Right half of a toy dinosaur's lower jaw, which swings open by 39°. Places are (x, z) from the neck pivot, x rearward; h from the middle plane to the right.

- Hinge at (−29.5, 18): a 3 mm steel pin ends at h = 30, and must be shut in.
- The head's throat lies inside, round the hinge: a barrel of radius 24.4 mm at the middle, 15 at h = 25, where it ends. The cheek recess outside has radius 17.6.
- A 4 mm frame on the middle plane turns with the jaw. It has a 5.9 mm hole at (−63, 20), and a switch at (−82, 17.3) that reaches h = 3.
- Left half: a 5.8 mm seat at (−63, 20), floor at h = −3.05, for a 2.6 × 8 mm screw.
- Tongue: 2.4 mm pivot pin at (−72, 21.5), h = 7.6 to 11.6.
- Lower teeth: gum on z = 24.6; 2 mm lugs with 2.4 mm holes at (−88.5, 22.2), h = 8.5, and (−78, 22.2), h = 11.
- 300,000 a year.

Nearly everything the jaw carries lies across it, so it is split at the middle plane. Pins, pegs and bosses then stand along the mould's draw, and this ABS half needs no slide.

The skin is 2.2 mm thick. Behind it the cheek is a disc of 17 mm radius, 0.6 mm inside its recess. The inner side is cut back to clear the throat by 0.6 mm as the chin swings.

A blind socket, 3.05 mm wide at its mouth, starts at h = 25.3 and takes the last 4.7 mm of the hinge pin. Its draft narrows it to 2.95 mm where the pin ends, so the pin's end is pressed in. With its twin on the left it shuts the pin in.

One screw holds the jaw together. Its 5.6 mm boss passes through the frame's hole into the left half's seat, so it also ties the frame to the jaw. A collar at h = 2.05 keeps the frame in the middle.

The tongue turns in a 2.7 mm bore. Two 2.2 mm pegs with chamfered tips go through the teeth's lugs, and a post at h = 3.2 keeps the switch in its frame.

The model, in CadQuery:

```python
"""Jaw right."""

import math
import cadquery as cq

JAW = (-29.5, 18)  # jaw pivot, from the neck pivot
WALL = 2.2
PLAY = 0.1
DRAFT, SKIN_DRAFT, LEAD_IN = 0.6, 3, 0.4
FAR = 55  # ribs and posts run out to here, and end in the skin
SHELL_SCREW = (2.6, 8, 4.9, 2.1)
PILOT, BOSS_D, SPIGOT = 0.8, 5.6, 1
JAW_SCREW = (-63, 20)
JAW_RIBS = [
    (-97.5, 19, -100.5, 31, 1.8, 0.5, 2, 2), (-95.8, 15.5, -99.8, 32, 5.5, 0.5, 2.1, 2.1), (-92.5, 12.3, -96.8, 33, 9.8, 0.48, 2.3, 2.2), (-88, 10, -91, 34, 13, 0.44, 2.4, 2.1),
    (-81, 9, -83, 35, 15.5, 0.42, 2.5, 2.1), (-72, 8.5, -73, 36, 18, 0.36, 2.5, 2), (-62, 6, -62, 38, 22.5, 0.36, 2.4, 2), (-52, 1.5, -52, 42, 28.5, 0.38, 2.5, 2.4),
    (-42, -5, -42, 45, 33, 0.45, 2.6, 2.8), (-30, -11, -30, 46, 34.5, 0.5, 2.7, 2.8), (-20, -12, -20, 46, 33.5, 0.52, 2.8, 2.8), (-9, -12, -9, 46, 29.5, 0.52, 2.8, 2.8)]
JAW_STROKES = [[(-90, 15, 2, 0), (-72, 15, 2, -0.5), (-56, 12, 2, -0.5), (-44, 6, 2, 0)], [(-52, 22, 4, -1)],
               *([(x, z, 1.8, 0.5)] for x in range(-46, -15, 5) for z in range(7 + x % 2 * 2, 32, 5))]  # scales on the cheek
LIP = [(-112, 34), (-104.5, 31.3), (-98, 28.3), (-88, 26.3), (-78, 27.5), (-68, 30.3), (-62, 30), (-56, 27.5), (-51, 25.3)]
CHEEK_R, CHEEK_GAP, JAW_RIM = 17, 0.6, 24.6
THROAT = [(24.35, -1), (23.2, 8), (21, 14), (18.4, 20), (15, 25)]  # radius and h of the barrel that the jaw swings round
GUM_LUGS, GUM_LUG, GUM_PEG_D, GUM_PEG_Z = [(-88.5, 8.5), (-78, 11)], (4.6, 2), 2.2, 22.2  # x and h, length and thickness; each hangs on a peg of the jaw
TONGUE = (-72, 21.5)
TONGUE_PIN = 2.4
TONGUE_CHEEK = 7.6
TONGUE_SWITCH = (-82, 17.3)
LEVER_T, JAW_PIN_D, JAW_PIN_L = 4, 3, 60
SWITCH_W = 6


def running(lengths):
    """The running totals of some lengths, from 0."""
    totals = [0]
    for length in lengths:
        totals.append(totals[-1] + length)
    return totals


def eased(rows, step):
    """Rows at even steps, on curves that pass through the given ones and never overshoot them."""
    gaps = [max(math.dist(a[:2], b[:2]), math.dist(a[2:4], b[2:4]), abs(a[4] - b[4])) for a, b in zip(rows, rows[1:])]
    rates = [[(v - u) / h for u, v in zip(a, b)] for a, b, h in zip(rows, rows[1:], gaps)]
    slopes = [rates[0], *([2 * p * q / (p + q) if p * q > 0 else 0 for p, q in zip(a, b)] for a, b in zip(rates, rates[1:])), rates[-1]]
    marks, count, out = running(gaps), round(sum(gaps) / step), []
    for i in range(count + 1):
        s = i * marks[-1] / count
        k = min(sum(mark <= s for mark in marks), len(gaps)) - 1
        t, h = (s - marks[k]) / gaps[k], gaps[k]
        out.append([(1 + 2 * t) * (1 - t) ** 2 * a + t * (1 - t) ** 2 * h * p + t * t * (3 - 2 * t) * b + t * t * (t - 1) * h * q for a, b, p, q in zip(rows[k], rows[k + 1], slopes[k], slopes[k + 1])])
    return out


def arch(rib, count):
    """Evenly spaced points (along the rib, above it) of its section, which leans in from both feet by the skin's draft."""
    length, (height, crest, *fullness) = math.dist(rib[:2], rib[2:4]), rib[4:]
    fine = []
    for k in range(121):
        turn = math.pi * (1 - math.cos(math.pi * k / 120)) / 2
        power, reach = 2 / fullness[k > 60], length * (1 - crest if k > 60 else -crest)
        rise = abs(math.sin(turn)) ** power if 0 < k < 120 else 0
        lean = min(math.tan(math.radians(SKIN_DRAFT)) * height / abs(reach), 0.4)
        fine.append(complex(length * crest + reach * (1 - lean * rise) * abs(math.cos(turn)) ** power, height * rise))
    run = running(abs(q - p) for p, q in zip(fine, fine[1:]))
    out = [fine[0]]
    for k in range(1, count - 1):
        s = run[-1] * k / (count - 1)
        i = sum(mark <= s for mark in run) - 1
        out.append(fine[i] + (fine[i + 1] - fine[i]) * (s - run[i]) / (run[i + 1] - run[i]))
    return [*out, fine[-1]]


def swell(strokes, at):
    """How far the strokes lift the skin at a place. A stroke is a line of (u, v, radius, lift)."""
    total = 0
    for stroke in strokes:
        lifts = []
        for p, q in zip(stroke, stroke[1:] or stroke):
            a, way = complex(*p[:2]), complex(*q[:2]) - complex(*p[:2])
            t = min(max(((at - a) / way).real, 0), 1) if way else 0
            lifts.append((p[3] + (q[3] - p[3]) * t) * math.exp(-(abs(at - a - way * t) / (p[2] + (q[2] - p[2]) * t)) ** 2))
        total += max(lifts, key=abs)
    return total


def normals(net):
    """The outward normal at each point of a net of sections."""
    rows, last = [], len(net[0]) - 1
    for k, row in enumerate(net):
        before, after = net[max(k - 1, 0)], net[min(k + 1, len(net) - 1)]
        rows.append([(after[i] - before[i]).cross(row[i + 1] - row[i - 1] if 0 < i < last else cq.Vector(0, 0, -1 if i else 1)).normalized() for i in range(last + 1)])
    way = math.copysign(1, rows[len(net) // 2][last // 2].z)
    return [[n * way for n in row] for row in rows]


def squared(row, outward, shift):
    """An end section, laid flat in a plane that leans in from its feet, and moved along the body."""
    across = (row[-1] - row[0]).cross(cq.Vector(0, 0, 1)).normalized()
    across = across * math.copysign(1, across.dot(outward))
    return [p + across * (shift * across.dot(outward) - (p - row[0]).dot(across) - math.tan(math.radians(DRAFT)) * p.z) for p in row]


def steadied(line):
    """One more point close to each end of a line keeps a spline from swinging there."""
    return [line[0], line[0] * 0.95 + line[1] * 0.05, *line[1:-1], line[-1] * 0.95 + line[-2] * 0.05, line[-1]]


def sculpt(ribs, wall=0, strokes=(), fold=None, scales=None, step=3, points=25, past=(0, 0)):
    """A smooth half body on the XY plane, through ribs (u0, v0, u1, v1, height, where the crest lies along the rib, fullness before it, fullness after it).
    fold(u, v) is the depth of the creases that run round it, and scales(u, v) of the grooves that part it into plates.
    With wall it is the room inside: that reaches 0.5 behind the plane, and past its open ends."""
    net, strokes = [], [s for s in strokes if not wall or s[0][2] > 3.5]
    for rib in eased(ribs, step):
        foot, along = complex(*rib[:2]), complex(rib[2] - rib[0], rib[3] - rib[1]) / math.dist(rib[:2], rib[2:4])
        if not wall or rib[4] > wall + 1.5:
            places = [(foot + along * spot.real, spot.imag) for spot in arch(rib, points)]
            net.append([cq.Vector(at.real, at.imag, h + swell(strokes, at) * min(1.5 * h / rib[4], 1) ** 2) for at, h in places])

    def sunk(k, i, p, n):
        if wall or not 1 < k < len(net) - 2:
            return wall
        wavering = min(max(0.8 + math.sin(k * k + 11 * i / points), 0), 1)
        facing = min(max(1.6 * n.z - 0.2, 0), 1)  # grooves along the body fade toward the parting, for draft
        shares = ((fold, (k % 3 == 2) * wavering), (scales, (k % 3 == 2 or (i + (k // 3) ** 2) % 3 == 0) * facing))
        return max(share * depth(p.x, p.y) if depth else 0 for depth, share in shares)

    net = [[p - n * sunk(k, i, p, n) for i, (p, n) in enumerate(zip(row, ways))] for k, (row, ways) in enumerate(zip(net, normals(net)))]
    if wall:
        net = [[cq.Vector(row[0].x, row[0].y, -0.5), *row[1:-1], cq.Vector(row[-1].x, row[-1].y, -0.5)] for row in net]
    for end, inner, shift in ((0, 1, past[0]), (-1, -2, past[1])):
        net[end] = squared(net[end], (net[end][points // 2] - net[inner][points // 2]).normalized(), shift)
    net = list(zip(*(steadied(line) for line in zip(*map(steadied, net)))))
    skin = cq.Face.makeSplineApprox(net, tol=0, minDeg=3, maxDeg=3)  # a bicubic surface through every point
    rims = sorted(skin.Edges(), key=lambda e: e.positionAt(0.5).z)
    chords = [cq.Edge.makeLine(e.startPoint(), e.endPoint()) for e in rims[2:]]
    loops = [[*rims[:2], *chords], *([e, c] for e, c in zip(rims[2:], chords))]
    flats = [cq.Face.makeFromWires(cq.Wire.assembleEdges(loop)) for loop in loops]
    return cq.Workplane(obj=cq.Solid.makeSolid(cq.Shell.makeShell([skin, *flats])).fix())


def polar(r, angle, at=(0, 0)):
    return at[0] + r * math.cos(math.radians(angle)), at[1] + r * math.sin(math.radians(angle))


def grown(points, by):
    """An outline moved outward."""
    ring = [complex(*p) for p in points]
    turn = math.copysign(1, sum((a.conjugate() * b).imag for a, b in zip(ring, ring[1:] + ring[:1])))
    out = []
    for before, p, after in zip(ring[-1:] + ring, ring, ring[1:] + ring[:1]):
        m, n = (-1j * turn * way / abs(way) for way in (p - before, after - p))
        out.append(p + by * (m + n) / (1 + (m * n.conjugate()).real))
    return [(p.real, p.imag) for p in out]


def outline(points, h, corners):
    """A closed outline at height h, smooth between its corners."""
    ring, marks = [cq.Vector(*p, h) for p in [*points, points[0]]], [*corners, len(points)]
    return cq.Wire.assembleEdges([cq.Edge.makeLine(ring[a], ring[b]) if b == a + 1 else cq.Edge.makeSpline(ring[a:b + 1]) for a, b in zip(marks, marks[1:])])


def slab(points, h0, h1, draft, corners):
    """An outline at h0, drawn out to h1. It widens on the way by the draft, or narrows if that is negative."""
    far = grown(points, math.tan(math.radians(draft)) * abs(h1 - h0))
    return cq.Workplane(obj=cq.Solid.makeLoft([outline(points, h0, corners), outline(far, h1, corners)], True))


def post(at, d, h0, h1, draft=DRAFT):
    """A round slab."""
    base = cq.Plane(origin=(*at, h0), xDir=(0.8, 0.6, 0), normal=(0, 0, h1 - h0))
    far = d / 2 + math.tan(math.radians(draft)) * abs(h1 - h0)
    solid = cq.Solid.makeCone(d / 2, far, abs(h1 - h0)) if draft else cq.Solid.makeCylinder(d / 2, abs(h1 - h0))
    return cq.Workplane(obj=solid.moved(cq.Location(base)))


def lead_in(at, d, h0):
    """The chamfer at the mouth of a bore that runs on from h0."""
    return post(at, d + 2 * LEAD_IN, h0, h0 + 2 * LEAD_IN, -45)


def tube(at, d, bore, h0, depth):
    """A hollow post from the skin, with its mouth at h0."""
    return post(at, d, h0, FAR).cut(post(at, bore, h0, h0 + depth, -DRAFT)).cut(lead_in(at, bore, h0))


def screw_boss(at, depth, meet=0):
    """The right half's boss, which reaches into the left half's column."""
    return tube(at, BOSS_D, PILOT * SHELL_SCREW[0], -meet - SPIGOT, depth + meet + SPIGOT)


def boss_end(at, meet=0):
    """What of that boss lies past the parting."""
    bore = PILOT * SHELL_SCREW[0]
    return post(at, BOSS_D, -meet - SPIGOT, 1).cut(post(at, bore, -meet - SPIGOT, 1, -DRAFT)).cut(lead_in(at, bore, -meet - SPIGOT))


def cheek_line(radius, last):
    return [polar(radius + 2.4, 143, JAW), *(polar(radius, 115 + (last - 115) * k / 6, JAW) for k in range(7))]


def throat(by=0):
    profile = [(r + by, h + by * (h / THROAT[-1][1]) ** 2) for r, h in THROAT]
    return (
        cq.Workplane("XZ")
        .moveTo(*profile[0])
        .spline(profile[1:], includeCurrent=True)
        .lineTo(0, profile[-1][1])
        .lineTo(0, profile[0][1])
        .close()
        .revolve(360, (0, 0, 0), (0, 1, 0))
        .rotate((0, 0, 0), (0, 0, 1), 90)
        .translate((*JAW, 0))
    )


JAW_MEET = LEVER_T / 2 + PLAY / 2  # the frame lies between the halves, with 0.05 of play on each side


def jaw_form():
    cheek = cheek_line(CHEEK_R, -90)
    rim = [(-108, JAW_RIM), (-70, JAW_RIM), (-66.5, 28.6), *((x, z - 0.8) for x, z in LIP[-3:])]
    points, last = [*rim, *cheek, (-47, cheek[-1][1]), (-54, -8), (-108, -8)], len(rim) + len(cheek) - 1
    return (
        sculpt(JAW_RIBS, strokes=JAW_STROKES, fold=lambda x, z: 0.25 * (-90 < x < -48 and z < 14), scales=lambda x, z: 0.3 * (z < 19 and x < -48 or z < 7), step=1.7, points=45)
        .intersect(slab(points, 0, FAR, -DRAFT, [0, 1, 2, len(rim) - 1, last, last + 1, last + 2, last + 3]))
        .union(boss_end(JAW_SCREW, JAW_MEET))
    )


def jaw_room():
    room = (
        sculpt(JAW_RIBS, wall=WALL, strokes=JAW_STROKES, step=2.4, points=29, past=(0, 1.5))
        .union(throat(CHEEK_GAP))  # the chin swings clear of the throat
        .cut(tube(JAW, JAW_PIN_D + 4, JAW_PIN_D + PLAY / 2, THROAT[-1][1] + 0.3, JAW_PIN_L / 2 - THROAT[-1][1]))  # the blind sockets shut the jaw pin in
        .cut(post(TONGUE_SWITCH, 3.4, SWITCH_W / 2 + 2 * PLAY, FAR))  # keeps the tongue switch in its frame
        .cut(tube(TONGUE, 5.4, TONGUE_PIN + 3 * PLAY, TONGUE_CHEEK + 0.6, 5))
    )
    for x, h in GUM_LUGS:  # pegs through the lugs of the lower teeth
        tip = h - GUM_LUG[1] / 2 - LEAD_IN
        room = room.cut(post((x, GUM_PEG_Z), GUM_PEG_D, tip + LEAD_IN, FAR)).cut(post((x, GUM_PEG_Z), GUM_PEG_D, tip + LEAD_IN, tip, -45))
    return (
        room
        .cut(screw_boss(JAW_SCREW, 18.5, JAW_MEET))
        .cut(post(JAW_SCREW, BOSS_D + 2, JAW_MEET, FAR).cut(post(JAW_SCREW, BOSS_D - 1, 0, FAR, 0)))
    )


form = jaw_form()
room = jaw_room()

result = form.cut(room).rotate((0, 0, 0), (1, 0, 0), 90).mirror("XZ")
```
